The front axle beam of a heavy cart tilts 2° each way on a central pin, so that two wheel units share the load. Two upright webs form its sides. Design the web, 40 a year. Datum: the pin's axis.

- Load per web: 65 kN upwards at 650 mm either side, reacted at the pin.
- A bearing boss of 140 mm diameter is welded in at the pin.
- A horizontal seat plate, 1,800 mm long and 29.5 thick, joins the inner face; its underside is 135 mm above the pin.
- Chassis members stand 950 mm either side. Tilt stops reach in from them to 890 mm, undersides 277 mm above the pin.
- Steering stop posts are welded outside, 753 to 813 mm from the pin on one side, up to 245 mm above it.
- Cables from fixed 50 mm holes pass through at ±210 and ±390 mm, 220 mm above the pin.
- The load deck, when lowered, leaves 349 mm above the pin.

Each web is a beam loaded at its ends and held in the middle, so it is deepest at the pin and tapers outwards. Flame-cut S355 plate, 40 mm thick, gives that outline without tooling.

Beyond the pin's lobe the web is 170 mm deep. At 320 mm out the moment is 65 x 0.33 = 21.5 kNm, and the stress 111 MPa, without help from the seat plate. At the outer cable holes it is about 100 MPa.

The lobe reaches 100 mm round the pin, leaving 30 mm of plate about the boss. The boss hole is 140.2 mm, a slip fit for welding. It is flame-cut undersize and then bored, as the flame is only good to about 1 mm.

Tilting moves the outer cable holes by up to 15.6 mm. At 84 mm they leave 17 mm round a 50 mm way, so no edge reaches the cables.

The ends stop at 930 mm, 20 short of the chassis. Their tops are flat for 60 mm, at 245 mm above the pin, and meet the stops at 2°.

The part in OpenSCAD (millimetres):

```openscad
// Equaliser web. y is the height above the floor; the pin's axis is at x = 0, y = 435.

$fn = 192;

way_x = [-390, -210, 210, 390];
way_z = 655;
seat_low = 570;
web_t = 40;
web_top = 740;
web_end = 930;
web_end_top = 680;
pivot_z = 435;
boss_d = 140;

eps = 1;

// Round holes through the web.
module holes(diameter, points) {
    for (p = points)
        translate([p.x, p.y, -eps])
            cylinder(d = diameter, h = web_t + 2 * eps);
}

// An outline whose right half is given from the bottom up.
module symmetric(half) {
    polygon(concat(half, [for (i = [len(half) - 1 : -1 : 0]) [-half[i].x, half[i].y]]));
}

difference() {
    linear_extrude(height = web_t)
        union() {
            symmetric([
                [web_end, seat_low],
                [web_end, web_end_top],
                [web_end - 60, web_end_top],
                [500, web_top]
            ]);
            hull() {
                polygon([[320, seat_low], [-320, seat_low], [0, pivot_z]]);
                translate([0, pivot_z])
                    circle(r = boss_d / 2 + 30);
            }
        }
    holes(boss_d + 0.2, [[0, pivot_z]]);
    holes(84, [for (x = way_x) [x, way_z]]);
}
```
